Two reducers 360 mm apart are joined by this swinging link; with z along it from the lower axis and y away from the robot's middle, the lower one has a 146 mm round end with its face at y 100, eight M10 threads on 100 and a peak of 1,000 N m, the upper one a 105 mm end at y 105, eight M8 on 72 and 400 N m. Their cases, 196 and 145 mm across, turn against the link and end at y 75 and 80, stop lugs near the upper one at y 82, and an M6 bolt on the lower axis and an M3 bolt on the upper must go in and out from outside, where old grease leaves too. Outside run a 20 mm cable bundle, in clamps with M5 screws at x ±31, z 122 and 262, and a flat guard with M5 screws at x ±31, z 178 and 204, under which the bundle passes; inside, M12 rubber buffers stand at (-36, 128), y 73, and (49, 281), y 86. A third, 28 mm across, stands on the part that carries the lower reducer, up to y 84 and, with the link upright, at (-34, -144); the link must meet it when swung about 162° forward. The yearly need is 400.

The link moves with every pick, so it is aluminium A356, sand-cast from a split pattern and milled from both sides.

Two hubs of radius 95 and 78 mm run into hollow flanks, 118 mm across at the waist. The body is 44 mm thick there, with a 44 x 22 mm channel outside and a 14 mm pocket inside, which leaves an 8 mm web between two deep flanges. Even with the flanges counted at only 30 mm, 1,000 N m gives about 15 MPa, so stiffness rather than strength is served.

The channel lets the 20 mm bundle pass under a guard that lies flat on the face. Bores 23 and 19 mm deep take the reducers' round ends. A dish in the lower hub leaves 18 mm under the M10 heads. The hub's inner face at y 77 clears the fixed case by 2 mm, and its lobe round (36, 128) meets the third buffer. A tapped hole on each axis, M12 and M8, passes the bolt and its key and takes a plug. The M12 thread's core may be as small as 10.1 mm, so the M6 bolt needs a plain 10 mm head, not a knurled one.

The part in build123d (millimetres):

```python
"""Upper arm."""

import math
from functools import cache
from types import SimpleNamespace as Sizes
from build123d import *

def polar(radius, angle, centre=(0, 0)):
    return (centre[0] + radius * math.cos(math.radians(angle)), centre[1] + radius * math.sin(math.radians(angle)))


def circle_of(count, pcd, start=0, centre=(0, 0)):
    return [polar(pcd / 2, start + 360 * k / count, centre) for k in range(count)]


def around(centre, spots):
    return [(centre[0] + u, centre[1] + v) for u, v in spots]


def pinwheel(u, v):
    return [(u, v), (-v, u), (-u, -v), (v, -u)]


def bearing_of(a, b):
    """The direction from a to b, in degrees."""
    return math.degrees(math.atan2(b[1] - a[1], b[0] - a[0]))


def apex(a, reach_a, b, reach_b):
    """The point at these distances from a and from b, to the right of the line from a to b."""
    span = math.dist(a, b)
    return polar(reach_a, bearing_of(a, b) - math.degrees(math.acos((reach_a**2 + span**2 - reach_b**2) / (2 * reach_a * span))), a)


SHOULDER = (150, 450)  # the lower axis (J2), out from the robot's upright axis (J1) and above the underside of its foot
UPPER_ARM = 360
MARK = Sizes(d=3, deep=2)  # witness dots: two of them line up when an axis is at zero
PITCH = {2.5: 0.45, 3: 0.5, 4: 0.7, 5: 0.8, 6: 1, 8: 1.25, 10: 1.5, 12: 1.75, 16: 2}
CLEAR = {2.5: 2.9, 3: 3.4, 4: 4.5, 5: 5.5, 6: 6.6, 8: 9, 10: 11, 16: 18}
SINK = {3: 6.5, 4: 8, 5: 9.5, 6: 11, 8: 15, 10: 18, 12: 20}
CHEEK = Sizes(r=105, cup=95, rim=-8, flare=-33, knee=395, lip=470, floor=23, motor=25, back=48, face=51, spot=178, bore=46, plug=(SHOULDER[0] + 72, SHOULDER[1]))
J2_INDEX = Sizes(wide=22, y=(10, 48), top=558, mark=(SHOULDER[0], 42))
LARGE = Sizes(side=130, corner=38, groove=0, plate=12, plate_corner=9, pilot=110, play=0.1, pcd=145, bolt=8, stator=34, brake=112, shield=133, rear=152, lid=7,
              ties=circle_of(4, 114, 22.5), tie=6, tie_length=130, front="6205", back="6202", seal=(25, 40, 7), end=19, end_screw=6, end_thread=15, reach=38, key=22, collar=32, seat=30,
              core=(50, 96), air=74, coil=100, leads=44, plug=(28, 39), kg=(4.1, 0.6, 0.9, 1.5))
SMALL = Sizes(side=90, corner=18, groove=13, plate=10, plate_corner=8, pilot=80, play=0.06, pcd=100, bolt=6, stator=24, brake=86, shield=104, rear=123, lid=0,
              ties=pinwheel(36, -17), tie=4, tie_length=100, front="6202", back="6000", seal=(15, 26, 7), end=10, end_screw=3, end_thread=11, reach=30, key=14, collar=20, seat=18,
              core=(36, 74), air=46, coil=70, leads=31, plug=(27, 32), kg=(1.6, 0.35, 0.3, 0.6))
RV2 = Sizes(d=196, spigot=156, carrier=146, bolts=circle_of(12, 176, 15), bolt=8, out=circle_of(8, 100, 22.5), out_bolt=10, sleeve=30, shoulder=-20, ring=158, ratio=121, motor=LARGE, draw=(24, 25), plug=12)
RV3 = Sizes(d=145, spigot=114, carrier=105, bolts=circle_of(8, 133, 22.5), bolt=6, out=circle_of(8, 72, 22.5), out_bolt=8, sleeve=20, shoulder=-19, ring=116, ratio=105, motor=SMALL, draw=(16, 20), plug=8)  # draw: seat and length of the bolt that holds the input on the motor shaft
RV = Sizes(spigot=5, flange=24, seat=15, face=49, sleeve=44, out_ring=40)
ARM = Sizes(hubs=(95, 78), waist=530, hub=77, inner=86, parting=104, outer=130, pad=73, dish=(132, 118), pocket=100)
CHANNEL = Sizes(half=21, z=(104, 286), floor=108)  # for the harness
BUFFER = Sizes(at=(-36, 128), d=28, high=22, bolt=12, sleeve=10, thread=23)  # a rubber bush round a steel sleeve and the head of its bolt
J3_STOPS = Sizes(r=93, angle=-58, overrun=1, lug=(79, 105), wide=17, top=82)  # a buffer on the arm, between two lugs on the elbow
J3_BUFFER = polar(J3_STOPS.r, J3_STOPS.angle, (0, UPPER_ARM))
J3_INDEX = Sizes(angle=115, r=86, y=94)
ARM_SADDLES = (122, 262)
SADDLE = Sizes(bore=18, centre=14, ears=31, wide=16, thick=4)  # squeezes the bundle of 20
GUARD = Sizes(half=40, thick=2, flat=(168, 214), angle=55, wing=46, lip=16, screws=[(x, z) for x in (-31, 31) for z in (178, 204)])
WEB = Sizes(r=77, y=(29, 54), motor=31, face=56, spot=120, bore=30, plug=(0, -51))


def flat(edges):
    return Face(Wire(edges))


def disc(d, centre=(0, 0)):
    return Pos(*centre) * flat([Edge.make_circle(d / 2)])


def polygon(corners, radius=0):
    """Corners (u, v) or (u, v, radius), rounded."""
    edges, ends = [], []
    for before, here, after in zip(corners[-1:] + corners[:-1], corners, corners[1:] + corners[:1]):
        r, point = here[2] if len(here) > 2 else radius, Vector(*here[:2])
        back, on = ((Vector(*p[:2]) - point).normalized() for p in (before, after))
        half = math.radians(back.get_angle(on)) / 2
        ends.append((point + back * r / math.tan(half), point + on * r / math.tan(half)))
        if r:
            edges.append(Edge.make_three_point_arc(ends[-1][0], point + (back + on).normalized() * (r / math.sin(half) - r), ends[-1][1]))
    lines = [Edge.make_line(a[1], b[0]) for a, b in zip(ends, ends[1:] + ends[:1]) if (a[1] - b[0]).length > 1e-6]
    return flat(edges + lines)


def oblong(u0, u1, v0, v1, radius=0):
    return polygon([(u0, v0), (u1, v0), (u1, v1), (u0, v1)], radius)


def centred(wide, high, radius=0, centre=(0, 0)):
    return Pos(*centre) * oblong(-wide / 2, wide / 2, -high / 2, high / 2, radius)


def belt(*circles):
    """The taut outline round circles (u, v, radius), taken anticlockwise."""
    pairs = list(zip(circles, circles[1:] + circles[:1]))
    leaves = [bearing_of(a, b) - math.degrees(math.acos((a[2] - b[2]) / math.dist(a[:2], b[:2]))) for a, b in pairs]
    edges = []
    for (a, b), came, goes in zip(pairs, leaves[-1:] + leaves[:-1], leaves):
        edges.append(Edge.make_three_point_arc(*(polar(a[2], came + (goes - came) % 360 * t, a) for t in (0, 0.5, 1))))
        edges.append(Edge.make_line(polar(a[2], goes, a), polar(b[2], goes, b)))
    return flat(edges)


WAYS = {"+x": (1, 0, 0), "-x": (-1, 0, 0), "+y": (0, 1, 0), "-y": (0, -1, 0), "+z": (0, 0, 1), "-z": (0, 0, -1)}
CUT = Mode.SUBTRACT


def across(axis, level):
    """The sketch plane across an axis: its (u, v) are (y, z), (x, z) or (x, y)."""
    return {"x": Plane.YZ.offset(level), "y": Plane.XZ.offset(-level), "z": Plane.XY.offset(level)}[axis]


def on(way, level, spots=((0, 0),)):
    """Places on a face that looks this way; their z points out of the metal."""
    plane = across(way[1], level)
    return [Location(Plane(plane.from_local_coords(spot), plane.x_dir, WAYS[way])) for spot in spots]


def prism(sketch, axis, start, end, draft=0, edge=0):
    """A sketch drawn from one level to another, narrowing by the draft, its far edge rounded."""
    face, way = across(axis, start) * sketch, Vector(WAYS["+" + axis]) * (end - start)
    face = face if face.normal_at().dot(way) > 0 else -face
    solid = Solid.extrude_taper(face, way, draft) if draft else Solid.extrude(face, way)
    return solid.fillet(edge, solid.faces().sort_by(Axis((0, 0, 0), way))[-1].edges()) if edge else solid


def pad(*sizes, **more):
    add(prism(*sizes, **more))


def pocket(*sizes, **more):
    add(prism(*sizes, **more), mode=CUT)


def spun(outline):
    """An outline of (radius, z), turned about z."""
    return Solid.revolve(Plane.XZ * polygon([p for p, q in zip(outline, outline[1:] + outline[:1]) if math.dist(p, q) > 1e-6]), 360, Axis.Z)


def bore(places, *steps, lead=0, clear=0):
    """Holes from steps (diameter, depth at its end); lead chamfers each mouth, clear cuts so far above the face."""
    outline = [(0, clear), (steps[0][0] / 2 + lead, clear)]
    for k, ((d, end), begin) in enumerate(zip(steps, [0] + [z for _, z in steps])):
        mouth = lead if k == 0 or (k < len(steps) - 1 and steps[k - 1][0] - d > 4 * lead and end - begin > 4 * lead) else 0
        outline += [(d / 2 + mouth, -begin), (d / 2, -begin - mouth), (d / 2, -end)]
    cutter = spun(outline + [(0, -steps[-1][1])])
    add([cutter.moved(place) for place in places], mode=CUT)


def tap(places, m, depth, pitch=None):
    """Blind tapped holes, drilled two pitches deeper."""
    pitch = pitch or PITCH[m]
    bore(places, (m, depth), (m - pitch, depth + 2 * pitch))


def sink(places, m, seat, through, clear=0):
    """Counterbored holes for socket screws."""
    bore(places, (SINK[m], seat), (CLEAR[m], through), clear=clear)


def mark(places):
    bore(places, (MARK.d, MARK.deep), clear=1)


def on_rim(axis, level, radius, angle, centre=(0, 0)):
    """A place on a round face about an axis; its z points outward."""
    return [across(axis, level).location * Pos(*centre) * Rot(0, 0, angle) * Pos(radius, 0) * Rot(0, 90, 0)]


def arm_outline():
    """Two hubs, joined by hollow flanks."""
    (big, small), elbow = ARM.hubs, (0, UPPER_ARM)
    centre = apex((0, 0), big + ARM.waist, elbow, small + ARM.waist)
    low, high, waist = polar(big, bearing_of((0, 0), centre)), polar(small, bearing_of(elbow, centre), elbow), (centre[0] - ARM.waist, centre[1])
    back = lambda p: (-p[0], p[1])
    return flat([Edge.make_three_point_arc(*points) for points in ((back(low), (0, -big), low), (low, waist, high), (high, (0, UPPER_ARM + small), back(high)), (back(high), back(waist), back(low)))])


@cache
def arm_casting():
    with BuildPart() as casting:
        pad(arm_outline(), "y", ARM.parting, ARM.outer, draft=4, edge=8)
        pad(arm_outline(), "y", ARM.parting, ARM.inner, draft=2, edge=3)
        pad(belt((0, 0, ARM.hubs[0] - 5), (-BUFFER.at[0], BUFFER.at[1], 26), (*BUFFER.at, 26)), "y", ARM.inner + 1, ARM.hub, draft=15, edge=2)
        pad(centred(104, 38, 10, (0, BUFFER.at[1])), "y", ARM.hub + 1, ARM.pad, draft=15)
        pocket(belt((-13, 184, 24), (13, 184, 24), (22, 256, 24), (-22, 256, 24)), "y", ARM.inner - 1, ARM.pocket, draft=25, edge=5)
        pocket(oblong(-CHANNEL.half - 1, CHANNEL.half + 1, *CHANNEL.z, 14), "y", ARM.outer + 1, CHANNEL.floor, draft=3, edge=5)
        pocket(disc(ARM.dish[0] + 12), "y", ARM.outer + 1, ARM.dish[1] + 2, draft=15, edge=3)
    return casting.part


def j3_arm_mark():
    return on_rim("y", J3_INDEX.y, ARM.hubs[1], J3_INDEX.angle, (0, UPPER_ARM))


@cache
def make_upper_arm():
    elbow = (0, UPPER_ARM)
    with BuildPart() as arm:
        add(arm_casting())
        bore(on("-y", ARM.hub), (RV2.carrier, CHEEK.face + RV.face - ARM.hub), lead=1)
        bore(on("-y", ARM.inner, [elbow]), (RV3.carrier, WEB.face + RV.face - ARM.inner), lead=1)
        pocket(disc(ARM.dish[0] - 8), "y", ARM.dish[1], ARM.outer)
        bore(on("+y", ARM.dish[1], RV2.out), (CLEAR[RV2.out_bolt], 30))
        sink(on("+y", ARM.outer, around(elbow, RV3.out)), RV3.out_bolt, 1, 30)
        for rv, level, spot in ((RV2, ARM.dish[1], (0, 0)), (RV3, ARM.outer, elbow)):  # grease outlets, which also pass the inputs' draw bolts
            bore(on("+y", level, [spot]), (SINK[rv.plug], 1), (rv.plug, 30))
        tap(on("-y", ARM.pad, [BUFFER.at, (-BUFFER.at[0], BUFFER.at[1])]) + on("-y", ARM.inner, [J3_BUFFER]), BUFFER.bolt, BUFFER.thread)
        mark(on("-y", ARM.pad, [(0, J2_INDEX.top - SHOULDER[1] + 7)]) + j3_arm_mark())
        tap(on("+y", ARM.outer, GUARD.screws + [(x, z) for x in (-SADDLE.ears, SADDLE.ears) for z in ARM_SADDLES]), 5, 10)
    return arm.part


result = make_upper_arm()
```
